- Ties two legs of a table stand along its long side. Two of the four in each stand also carry a shelf.
- The leg faces are 740 apart; take one of them as datum. The rail's axis lies 20 inside the stand's outer face, and the rail should be flush with that face.
- At each end an M8 screw comes through the leg on the rail's axis and reaches 18 into the rail.
- Two tongues of the screw's plate also enter each end by 3, above and below the axis. Each is 7.6 wide and lies 15.5 to 18 from the axis. They must stop the rail from turning.
- Worst load: 320 N down at mid-span. A sag of 1 mm is acceptable.
- Indoor air, occasional spills.
- 1,200 a year.

A 40 x 40 T-slot extrusion answers both end conditions without machining a special end. Its 8.2 slots take the 7.6 tongues, and its 6.8 core hole is already the tapping size for M8. With the axis 20 from the outer face, a 40 section comes out flush.

The rail is sawn from anodised 6063-T6 to 740, and each end is tapped 22 deep for the 18 of screw. The sawn ends stay bare and bear squarely on the legs.

The section's second moment is about 1.17 × 10⁵ mm⁴. Taken as simply supported, it sags 320 × 740³ / (48 × 70,000 × 1.17 × 10⁵) = 0.33 mm, a third of the limit. Both ends are alike, so the rail can't be fitted the wrong way round.

The model, in CadQuery:

```python
"""Long rail, along z about its middle: the leg faces lie at z = -370 and 370."""

import cadquery as cq

LENGTH = 900
MODULE, PROFILE_R, EDGE_R = 40, 3, 0.8
SLOT, LIP, SLOT_DEPTH = 8.2, 4.5, 12.2
SLOT_INSIDE, SLOT_SIDE = 20, 7.5  # width under the lips, and the depth at which it narrows
CORE_BORE, CORNER_VOID = 6.8, 5
LEG = 2 * MODULE
LONG_RAIL = LENGTH - 2 * LEG
SCREW = 8
TAP_DEPTH = 22

face = MODULE / 2
floor = SLOT_INSIDE / 2 - (SLOT_DEPTH - SLOT_SIDE)
slot = [
    (floor, face - SLOT_DEPTH),
    (SLOT_INSIDE / 2, face - SLOT_SIDE),
    (SLOT_INSIDE / 2, face - LIP),
    (SLOT / 2, face - LIP),
    (SLOT / 2, face),
]
slot_cutter = (
    cq.Workplane("XY")
    .polyline(slot + [(-x, y) for x, y in slot[::-1]])
    .close()
    .extrude(LONG_RAIL / 2, both=True)
)

# The extruded section, with a void in each corner
void_pitch = MODULE - 2 * CORNER_VOID
bar = (
    cq.Workplane("XY")
    .rect(MODULE, MODULE)
    .rarray(void_pitch, void_pitch, 2, 2)
    .rect(CORNER_VOID, CORNER_VOID)
    .extrude(LONG_RAIL / 2, both=True)
)
for turn in (0, 90, 180, 270):
    bar = bar.cut(slot_cutter.rotate((0, 0, 0), (0, 0, 1), turn))

bar = bar.edges("|Z").edges("not ((>X or <X) and (>Y or <Y))").fillet(EDGE_R)
bar = bar.edges("|Z").edges("(>X or <X) and (>Y or <Y)").fillet(PROFILE_R)

# Core bore, tapped at both ends
bar = bar.faces(">Z").workplane(origin=(0, 0, 0)).hole(CORE_BORE)
bar = bar.faces(">Z").workplane(origin=(0, 0, 0)).hole(SCREW, TAP_DEPTH)
bar = bar.faces("<Z").workplane(origin=(0, 0, 0)).hole(SCREW, TAP_DEPTH)

result = bar
```
